A blimp's two flight packs are to be changed as one unit, from the front, with the ship hanging full of gas. Design the carrier that they travel on; 12 a year.

Each pack is 190 x 65 x 76 mm and weighs 2 kg. They lie side by side, centred 33 mm either side of the middle. The carrier slides into two grooved rails. Distances run forward from the rails' closed rear end:
- grooves from 0 to 320, 2.6 mm high, with their bottoms 159.2 mm apart
- the rails' inner edges are 138 mm apart
- open ledges from 320 to 348, reaching 85 mm either side of the middle
- an M4 thread in each ledge at 335, 77 mm either side
- middle of the packs at 104

Landing triples the weight. The crew may wear gloves, and packs must not shift when the carrier is carried by hand.

A flat plate is enough, so the tray is 2 mm 5052-H32, laser-cut and not folded. Three times 4 kg is 118 N. Taken 33 mm from the middle and held at 72 mm, that bends the plate by 2.3 N m. Over the 215 mm of full plate under and next to the packs this is 16 MPa.

It is 348 mm long. In the grooves it is 158 mm wide, with 0.6 mm of play at each side, and its rear corners taper to find the way in. At the front it widens to 170 mm, and these ears lie on the open ledges. A 4.5 mm hole in each takes a thumb screw.

The handle is a window of 40 x 120 mm behind an 11 mm bar, from 297 to 337. A gloved hand needs about that much: a window of 22 x 90 mm would be 18 mm too short and 30 mm too narrow. The handle is for pulling the tray and for letting it hang, not for holding it level with one hand. The packs' 39 N, 218 mm behind the ears, would then bend the 38 mm of plate left beside the window by 8.5 N m. That is about 340 MPa, and 5052-H32 yields at about 190, so the tray would fold. Whenever it is level and out of its rails, a second hand must carry it under the packs. Four slots pass two 25 mm straps round the packs, just inside the rails' edges. When the tray hangs by its handle, the packs pull lengthwise with 39 N, which the straps resist by friction only. So each pack also sits on a strip of hook-and-loop tape, 190 x 25 mm, stuck to pack and tray. A second window, 66 x 110 mm, lies ahead of the packs, from 215 to 281, where nothing rests, and saves about 40 g.

The part in CadQuery (millimetres):

```python
"""Battery tray. x runs to the rear, and the rails' closed rear end is at x = -126; z = 0 is the underside."""

import cadquery as cq

M4_CLEAR = 4.5
SHEET = 2
FRAME_Y = 85
PACK, PACK_Y, STRAP_X, STRAP_W, STRAP_T = (190, 65, 76), 33, 55, 25, 1.5
TRAY_AT = (-230, -10)
TRAY_X = (-474, -126)
TRAY_Y = 79
TRAY_LOCK = (-461, 77)
TRAY_WINDOWS = [(-443, (40, 120)), (-374, (66, 110))]  # x, size; the first is the handle, for a gloved hand
RAIL_LIP_X = -446
STRAP_Y = PACK_Y + PACK[1] / 2 + STRAP_T / 2


def make_tray():
    """Both flight packs are strapped to it on the bench; its ears stop short of the rails' lips."""
    half = [(TRAY_X[0], FRAME_Y), (RAIL_LIP_X - 2, FRAME_Y), (RAIL_LIP_X - 2, TRAY_Y), (TRAY_X[1] - 20, TRAY_Y), (TRAY_X[1], TRAY_Y - 4)]
    tray = (
        cq.Workplane("XY")
        .polyline([(x, -y) for x, y in half] + half[::-1])
        .close()
        .extrude(SHEET)
        .edges("|Z")
        .fillet(2)
    )
    slots = (
        cq.Workplane("XY")
        .center(TRAY_AT[0], 0)
        .rarray(2 * STRAP_X, 2 * STRAP_Y, 2, 2)
        .slot2D(STRAP_W + 1 + 2 * STRAP_T + 1, 2 * STRAP_T + 1)
        .extrude(SHEET)
    )
    tray = tray.cut(slots)
    for x, size in TRAY_WINDOWS:
        window = cq.Workplane("XY").center(x, 0).rect(*size).extrude(SHEET).edges("|Z").fillet(10)
        tray = tray.cut(window)
    locks = (
        cq.Workplane("XY")
        .pushPoints([(TRAY_LOCK[0], -TRAY_LOCK[1]), TRAY_LOCK])
        .circle(M4_CLEAR / 2)
        .extrude(SHEET)
    )
    return tray.cut(locks)


result = make_tray()
```
